Under two motors of a crop-spraying drone hangs a lance with a spray head. This part joins the lance to the arm. Datum: the motor's axis at the arm's flat underside.

- The motor is held by four M4 x 45 cap screws from below, on a 32 mm circle at 45° to the arm. They must enter the motor by 5 mm; its foot is 30 mm above the datum. They also pass through this part.
- The lance is two plates, 2.5 mm thick, whose inner faces are 30 mm apart and parallel to the arm. Each has 3.4 mm holes at the axis and 30 mm toward the hub, 5 mm below the arm.
- Two grommets, 13.8 mm across, sit under the arm 24 mm outboard and 15 mm to each side.
- The motor pulls up with 117 N. The lance weighs 0.2 kg and sees 3 g, centred at most 240 mm down.
- Wet with spray. 400 a year.

The motor screws set the height: 45 mm, less 30 mm of arm and 5 mm in the motor, leaves 10 mm. The lance plates set the width at 30 mm. That is a plain rectangular bar, so I saw it from 30 x 10 mm 6061 and drill it.

It reaches 38 mm toward the hub, past the plates' second hole, and 17 mm outboard, where it just clears the grommets. Four 4.5 mm holes pass the motor screws, whose heads press the block against the arm. The lance thus needs no extra holes in the arm.

Each side has two M3 threads, 7.5 mm deep, at the plates' holes. Spaced 30 mm apart, they resist the lance's swing: 6 N x 240 mm = 1.4 N m, or 48 N at each pair. The axial threads end between the motor screws without meeting them. The block is tumbled and anodised.

CAD program (FreeCAD, mm):

```python
"""Lance block."""

import math
import FreeCAD as App
import Part
from FreeCAD import Vector

SIDES = (1, -1)
CLEAR = {3: 3.4, 4: 4.5, 5: 5.5}  # clearance holes, ISO 273 medium
PITCH = {3: 0.5, 4: 0.7, 5: 0.8, 6: 1.0}
CORE = {3: 2.5, 4: 3.3, 5: 4.2, 6: 5.0}  # tap drills


def sin(a):
    return math.sin(math.radians(a))


def cos(a):
    return math.cos(math.radians(a))


def polar(r, a, across=0):
    return (r * cos(a) - across * sin(a), r * sin(a) + across * cos(a))


ARM_H = 30
MOTOR_PCD = 32  # motor foot, 4 x M4 on a 32 circle
MOTOR_HOLES = [polar(MOTOR_PCD / 2, a) for a in (45, 135, 225, 315)]
SPACER_L = ARM_H
SPACER_TAP = 7.5
LANCE_GAP = SPACER_L
GUSSET = 38
BLOCK_H, BLOCK_OUT = 10, 17
BLOCK_SCREWS = (-30, 0)


def tapped(d, depth):
    """A blind tapped hole down from the origin: the thread, three pitches of core and the drill's point."""
    floor = depth + 3 * PITCH[d]
    down = Vector(0, 0, -1)
    thread = Part.makeCylinder(d / 2, depth, Vector(0, 0, 0), down)
    core = Part.makeCylinder(CORE[d] / 2, floor - depth, Vector(0, 0, -depth), down)
    point = Part.makeCone(CORE[d] / 2, 0, 0.3 * CORE[d], Vector(0, 0, -floor), down)
    return thread.multiFuse([core, point]).removeSplitter()


def facing(point, way):
    return App.Placement(Vector(*point), App.Rotation(Vector(0, 0, 1), Vector(*way)))


block = Part.makeBox(GUSSET + BLOCK_OUT, LANCE_GAP, BLOCK_H, Vector(-GUSSET, -LANCE_GAP / 2, -BLOCK_H))
holes = [Part.makeCylinder(CLEAR[4] / 2, BLOCK_H, Vector(x, y, -BLOCK_H)) for x, y in MOTOR_HOLES]
for x in BLOCK_SCREWS:
    for s in SIDES:
        place = facing((x, s * LANCE_GAP / 2, -BLOCK_H / 2), (0, s, 0))
        holes.append(tapped(3, SPACER_TAP).transformed(place.toMatrix()))

result = block.cut(holes)
Part.show(result)
```
